Carry a robot's shoulder or neck shaft in two 25 × 37 × 7 mm ball bearings with a 10 mm spacer between them: that is this part's job, three times in each robot, 90 a year. The datum is the end face toward the drive gear. The block bolts to a flat beam 24 mm from the shaft's axis, with M4 screws 38 mm apart at 7 and 21 mm from the datum and two 3 mm pins between them at 14 mm, which fix the gear's centre distance. At the neck a plastic well seats 31 mm from the datum on two M3 screws, 26 mm apart and 20 mm from the axis toward the beam. A 4 mm stop pin in the gear, at 22.5 mm radius, reaches 3 mm past the datum face. It must be stopped after 160° of travel, centred on the side away from the beam. The neck's gear has two such pins, 30° apart, so the same stops let it turn 130°. A raised arm puts 9 N m across the shaft, and the drive can push the pin with 20 N m.

The bearings must be in line, so both sit in one 37 mm bore cut from one end. I mill the block from square 6061-T6 bar, 48 mm wide and 31 mm long, square toward the beam and round on the other side.

A 2 mm lip with a 33 mm hole stops the first bearing. The second ends at 26 mm, where a groove 39 mm across takes a retaining ring. The centres are 17 mm apart, so 9 N m loads a bearing with about 530 N.

The flat side has four M4 threads, 7 mm deep, and two 3 mm pin holes. Two M3 threads in the far end hold the neck's well; all three blocks have them, which saves a second version of the part.

The stop is a groove in the gear-side face, 3.5 mm deep and open toward the round side. Its ends catch the pin. At 20 N m the pin pushes with 20/0.0225 = 890 N on 3 × 3.5 mm, or 85 MPa.

CAD program (build123d, mm):

```python
"""Bearing block."""

import math
from functools import cache
from build123d import *

SWING = (-30, 120)
OVERRUN, STOP_PIN = 5, (4, 12)  # slotted spring pins ISO 8752 stop swing, pan and wrist this many degrees past their ranges
COLUMN_BACK = 24
DOWEL = 3
DOWEL_DEPTH = 7
BEARINGS = {"6805": (25, 37, 7, 28.8), "688": (8, 16, 5, 10.6), "6800": (10, 19, 5, 12.9)}  # bore, outside, width, inner ring
BORE_FIT = -0.01
BLOCK_L = 31
BLOCK_R = COLUMN_BACK
BLOCK_LIP = 33
BLOCK_SCREWS, BLOCK_THREAD, BEARING_SEATS = ((-19, 19), (7, 21)), 7, (2, 19)
CIRCLIP_Z = 26
CIRCLIP_GROOVE = (39, 1.6)
PIN_WAY_R, PIN_WAY, PIN_SWEEP = 22.5, (4.76, 3.5), SWING[1] - SWING[0] + 2 * OVERRUN  # the gear's stop pin runs in this groove of the block: radius, width and depth, degrees
WELL_SCREW = (13, 20)
WELL_THREAD = 6
PITCH = {2: 0.4, 2.5: 0.45, 3: 0.5, 4: 0.7, 5: 0.8, 6: 1.0, 8: 1.25, 10: 1.5}
CORE = {2: 1.6, 2.5: 2.05, 3: 2.5, 4: 3.3, 5: 4.2, 6: 5.0, 8: 6.8, 10: 8.5}
Y = Vector(0, 1, 0)
Z = Vector(0, 0, 1)


def both(size):
    return -size, size


def grid(xs, ys, zs):
    """Every point with these coordinates."""
    xs, ys, zs = (v if isinstance(v, (tuple, list)) else [v] for v in (xs, ys, zs))
    return [Vector(x, y, z) for z in zs for y in ys for x in xs]


def rod(d, start, way, length):
    return Solid.make_cylinder(d / 2, length, Plane(origin=start, z_dir=way))


def cut(*solids):
    add(list(solids), mode=Mode.SUBTRACT)


def holes(d, points, way, depth):
    cut(*[rod(d, p, way, depth) for p in points])


def tapped(m, points, way, depth):
    """Blind threads, drilled three pitches deeper."""
    holes(m, points, way, depth)
    holes(CORE[m], points, way, depth + 3 * PITCH[m])


def contour(*corners):
    """Points (diameter, z) of a turned outline; a third number chamfers that corner."""
    points = []
    for k, (d, z, *size) in enumerate(corners):
        ways = [Vector((other[0] - d) / 2, other[1] - z).normalized() for other in (corners[k - 1], corners[(k + 1) % len(corners)])]
        points += [(d + 2 * size[0] * way.X, z + size[0] * way.Y) for way in ways] if size else [(d, z)]
    return points


def turned(points):
    return Face(Wire.make_polygon([(d / 2, 0, z) for d, z in points]))


def block_dowels():
    return grid(BLOCK_SCREWS[0], BLOCK_R, sum(BLOCK_SCREWS[1]) / 2)


def well_screws(z):
    return grid(both(WELL_SCREW[0]), WELL_SCREW[1], z)


def pin_way():
    """The middle line of the stop pin's groove."""
    arc = PIN_SWEEP - math.degrees((PIN_WAY[0] - STOP_PIN[0]) / PIN_WAY_R)
    return Edge.make_circle(PIN_WAY_R, start_angle=270 - arc / 2, end_angle=270 + arc / 2)


@cache
def make_bearing_block():
    seat, lip = BEARINGS["6805"][1] + BORE_FIT, BEARING_SEATS[0]
    with BuildPart() as housing:
        with BuildSketch():
            Circle(BLOCK_R)
            Rectangle(2 * BLOCK_R, BLOCK_R, align=(Align.CENTER, Align.MIN))
        extrude(amount=BLOCK_L)
        revolve(turned(contour((0, 0), (BLOCK_LIP, 0), (BLOCK_LIP, lip), (seat, lip), (seat, BLOCK_L - 0.5), (seat + 1, BLOCK_L), (0, BLOCK_L))), Axis.Z, mode=Mode.SUBTRACT)
        holes(CIRCLIP_GROOVE[0], [(0, 0, CIRCLIP_Z)], Z, CIRCLIP_GROOVE[1])
        tapped(4, grid(BLOCK_SCREWS[0], BLOCK_R, BLOCK_SCREWS[1]), -Y, BLOCK_THREAD)
        holes(DOWEL, block_dowels(), -Y, DOWEL_DEPTH)
        tapped(3, well_screws(BLOCK_L), -Z, WELL_THREAD)
        with BuildSketch():
            SlotArc(pin_way(), PIN_WAY[0])
        extrude(amount=PIN_WAY[1], mode=Mode.SUBTRACT)
    return housing.part


result = make_bearing_block()
```
